This housing covers the upper hot plate of a waffle stick maker and is what the user lifts. Sizes are from the centre of the cooking face, with the lid on its back: y to the hinge, z up. The plate brings two shoes, 15 wide and 6 high, at x = ±75, between z = -3.5 and -9.5 and out to y = -77.5, and two spacers with skirts 7.2 mm wide inside at (-45, 75.5) and (55, 75.5), z = -10.5, under 3.5 mm screws; seats may reach 180 °C. A heat shield ends at z = -31; slots in its rear edge clear bosses under the spacers and 2 mm ribs at x = ±60.5 and ±80. A 34 mm wide latch with a sprung 4.4 mm eye turns about y = -134.2, z = -11.3 and pulls with 30 N. Two lenses with 8.3 mm bodies snap in at (±11, 22.75), gripping 7 mm. A 2 mm cover closes the handle at z = -1.5 with four 2.9 mm screws, in cups that reach down to z = -6.1. The lid swings 103° about y = 82.5, z = 0. Yearly need: 100,000.

The latch's pivot decides the mould. I form it as a 4.6 mm bar in one piece with the shell, and let the two mould halves meet on its middle. The notch flares away from the bar both ways, so no slide is needed. Over its 37 mm span, 30 N gives 30 x 37 / 8 / 9.6 = 14 MPa, low for PBT with 30% glass. Collars on the bar keep the latch central.

The same flame-retardant PBT stands the hot seats. Walls are 2 mm, under a gently domed top. A partition behind the handle has two windows for the shoes. They are open towards the face, so the plate drops in and the handle's cover then traps it.

At the rear, the wall stops 17.5 mm short of the cooking face, which leaves room for the lid to swing. Zigzag ribs stiffen the handle against the latch. The lens bores have bosses for the snap legs to catch behind.

The part in build123d (millimetres):

```python
"""Lid shell."""

import math
from functools import cache
from build123d import *

SKIRT = 5
ROW = 45.5
EARS = [(-45, 75.5), (55, 75.5)]
EAR_T = 2.5
TAB_X = 75
TAB_W = 12
TAB_T = 3
WALL, DRAFT, HALF, FRONT, REAR = 2, 2, 121.5, -139.5, 95
BOW_R, NOSE_R, REAR_R = 360, 56, 24
HANDLE_Y, HANDLE_Z, RIM_Y, RIM_Z, REAR_Z, BEAD, BEAD_H = -72, -1.5, 66, -6.2, -17.5, 2, 4.5
GRIP_Y = -83
GRIP_FRONT = -120.6
GRIP_BOW = 390
GRIP_R = 16
NOTCH = 18.5
NOTCH_Y = -127.8
CROWN_Y, CROWN_Z, CROWN_R, CROWN_EDGE = 15, -42, 472, 6  # top of the lid
RIB, HINGE_RIBS, HINGE_RIB_Y = 1.3, (-80, -60.5, 60.5, 80), 85
TRUSS = [(20, -137), (36, -119), (53, -135), (68, -115), (88, -126), (80, -104), (114, -100), (88, -73)]  # ribs in the handle
COVER_SCREWS, SINK = [(-95.5, -82.3), (95.5, -82.3), (-44.7, -127), (44.7, -127)], 2.6
SPACER_H = 3
SHOE = 1.5
LAMPS = [(-11, ROW / 2), (11, ROW / 2)]
LENS_D = 8.4
LENS_Z = -41
LENS_GRIP = 7
BAR_D, BAR_Y, BAR_Z = 4.6, -134.2, -11.3
LATCH_W = 34
CUT, KEEP = Mode.SUBTRACT, Mode.INTERSECT
ON, UNDER = (Align.CENTER, Align.CENTER, Align.MIN), (Align.CENTER, Align.CENTER, Align.MAX)
SIDES = (-1, 1)
BOSS_Z = -SKIRT - EAR_T - SPACER_H
SHOE_Z, SHOE_X = -SKIRT - TAB_T - SHOE, TAB_W / 2 + SHOE


def tan(degrees):
    return math.tan(math.radians(degrees))


def drafted(sketch, z0, z1, draft):
    """A sketch at height z0, drawn to z1. It narrows on the way, or widens if the draft is negative."""
    with BuildPart() as solid:
        with BuildSketch(Plane.XY.offset(z0)):
            add(sketch)
        extrude(amount=z1 - z0, taper=draft)
    return solid.part


def block(x0, x1, y0, y1, z0, z1, draft=0, r=0):
    """A drafted block that has its full size at z0."""
    with BuildSketch() as plan:
        with Locations(((x0 + x1) / 2, (y0 + y1) / 2)):
            Rectangle(abs(x1 - x0), abs(y1 - y0))
        if r:
            fillet(plan.vertices(), r)
    return drafted(plan.sketch, z0, z1, draft)


def posts(places, d, z0, z1, draft):
    """Drafted round bosses or core pins, d across at z0."""
    ends = [d / 2, d / 2 - abs(z1 - z0) * tan(draft)]
    with BuildPart() as solid:
        with Locations([(x, y, min(z0, z1)) for x, y in places]):
            Cone(*(ends if z1 > z0 else ends[::-1]), abs(z1 - z0), align=ON)
    return solid.part


def across(points, x0, x1):
    """A side profile (y, z), drawn from x0 to x1."""
    with BuildPart() as solid:
        with BuildSketch(Plane.YZ.offset(x0)):
            Polygon(*points, align=None)
        extrude(amount=x1 - x0, dir=(1, 0, 0))
    return solid.part


def outline(inset=0):
    """The plan of the shell."""
    with BuildSketch() as plan:
        with Locations((0, REAR - inset)):
            Rectangle(2 * (HALF - inset), 300, align=(Align.CENTER, Align.MAX))
        with Locations((0, FRONT + BOW_R)):
            Circle(BOW_R - inset, mode=KEEP)
        fillet(plan.vertices().group_by(Axis.Y)[0], NOSE_R - inset)
        fillet(plan.vertices().group_by(Axis.Y)[-1], REAR_R - inset)
    return plan.sketch


def opening(more=0):
    """The plan of the hand opening."""
    with BuildSketch() as plan:
        with Locations((0, GRIP_FRONT + GRIP_BOW)):
            Circle(GRIP_BOW + more)
        with Locations((0, GRIP_Y + more)):
            Rectangle(500, 100, align=(Align.CENTER, Align.MAX), mode=KEEP)
        fillet(plan.vertices(), GRIP_R + more)
    return plan.sketch


def above_rim():
    """The rims lie below the plate, and fall away behind it so that the lid can open."""
    front = [(HANDLE_Y + (HANDLE_Z - z) * tan(DRAFT), z) for z in (20, RIM_Z)]
    return across([*front, (RIM_Y, RIM_Z), (REAR - 3, REAR_Z), (200, REAR_Z), (200, 20)], -200, 200)


def rim_bead():
    """The lip along each side, and the small ear at its front end."""
    with BuildPart() as bead:
        add(drafted(outline(-BEAD), RIM_Z, RIM_Z - BEAD_H, DRAFT))
        chamfer(bead.edges().group_by(Axis.Z)[0], 1.5)
        add(drafted(outline(WALL / 2), RIM_Z, RIM_Z - BEAD_H, DRAFT), mode=CUT)
        add(block(-200, 200, HANDLE_Y - 1, 200, 0, -20), mode=KEEP)
        add(posts([(s * (HALF + 0.4), HANDLE_Y - 1) for s in SIDES], 4.2, HANDLE_Z, RIM_Z - BEAD_H, DRAFT))
    return bead.part


def mounts():
    """Bosses for the plate's ears, tied to the back wall."""
    return [posts(EARS, 7, BOSS_Z, -50, -0.5), *[block(x - 0.8, x + 0.8, y + 2, REAR, REAR_Z, -50, -0.5) for x, y in EARS]]


def mount_holes(floor):
    return posts(EARS, 2.8, BOSS_Z, floor, 0.3)


def truss(edge, root):
    """Zigzag ribs, which keep the bow of a handle from twisting under the latch."""
    runs = [(Vector(s * x0, y0), Vector(s * (x1 - x0), y1 - y0)) for s in SIDES for (x0, y0), (x1, y1) in zip(TRUSS, TRUSS[1:])]
    return [Location(start, math.degrees(math.atan2(run.Y, run.X))) * block(0, run.length, -RIB / 2, RIB / 2, edge, root, -0.5) for start, run in runs]


@cache
def dome(inset):
    with BuildPart() as solid:
        with BuildSketch(Plane.YZ):
            with Locations((CROWN_Y, CROWN_Z + CROWN_R)):
                Circle(CROWN_R - inset)
        extrude(amount=200, both=True)
        add(drafted(outline(inset), HANDLE_Z, CROWN_Z - 1, DRAFT), mode=KEEP)
        fillet(solid.faces().sort_by(Axis.Z)[0].edges(), CROWN_EDGE - inset)
    return solid.part


def notch_face_side():
    """The latch notch flares from the bar toward the handle's face."""
    return block(-NOTCH, NOTCH, -145, NOTCH_Y - 0.3, BAR_Z, 0, -DRAFT)


under = HANDLE_Z - WALL
with BuildPart() as lid:
    add(mounts())
    add([block(x - 1, x + 1, HINGE_RIB_Y, REAR, REAR_Z, -50, -0.5) for x in HINGE_RIBS])
    add(block(-HALF, HALF, HANDLE_Y - 2.2, HANDLE_Y - 0.7, under, -50, -0.5))  # partition
    add([block(s * TAB_X - SHOE_X - 0.3, s * TAB_X + SHOE_X + 0.3, HANDLE_Y - 4, HANDLE_Y + 1, SHOE_Z, 0, -3) for s in SIDES], mode=CUT)
    add(truss(under - SINK - 0.3, -35))
    add([posts(COVER_SCREWS, 6, under - SINK, -50, -0.5), posts(LAMPS, LENS_D + 3.2, LENS_Z + LENS_GRIP, -50, -9)])
    add([drafted(opening(1.5), HANDLE_Z, CROWN_Z, -1.5), block(-NOTCH - 2.5, NOTCH + 2.5, FRONT, GRIP_FRONT + 1, HANDLE_Z, CROWN_Z, -0.5)])
    add(dome(WALL / 2), mode=KEEP)
    add(dome(0) + rim_bead() - dome(WALL) - above_rim())
    add([drafted(opening(), HANDLE_Z, CROWN_Z, -1), notch_face_side(), mount_holes(-35.5)], mode=CUT)
    add(block(-NOTCH + 0.14, NOTCH - 0.14, -145, GRIP_FRONT - 2.5, under, CROWN_Z, -1), mode=CUT)
    add([posts(COVER_SCREWS[:2], 2.3, under - SINK, -29, 0.3), posts(COVER_SCREWS[2:], 2.3, under - SINK, -17.5, 0.5)], mode=CUT)
    with Locations(Plane.YZ * Pos(BAR_Y, BAR_Z)):
        Cylinder(BAR_D / 2, 2 * NOTCH + 2)
        with Locations([(0, 0, s * (LATCH_W / 2 + 1.5)) for s in SIDES]):
            Cylinder(BAR_D / 2 + 1.2, 2.6)  # collars keep the latch in the middle
    with Locations([(x, y, LENS_Z) for x, y in LAMPS]):
        Cylinder(LENS_D / 2, LENS_GRIP + 1, align=ON, mode=CUT)
        Cylinder(LENS_D / 2 + 1.4, 3, align=UNDER, mode=CUT)

result = lid.part
```
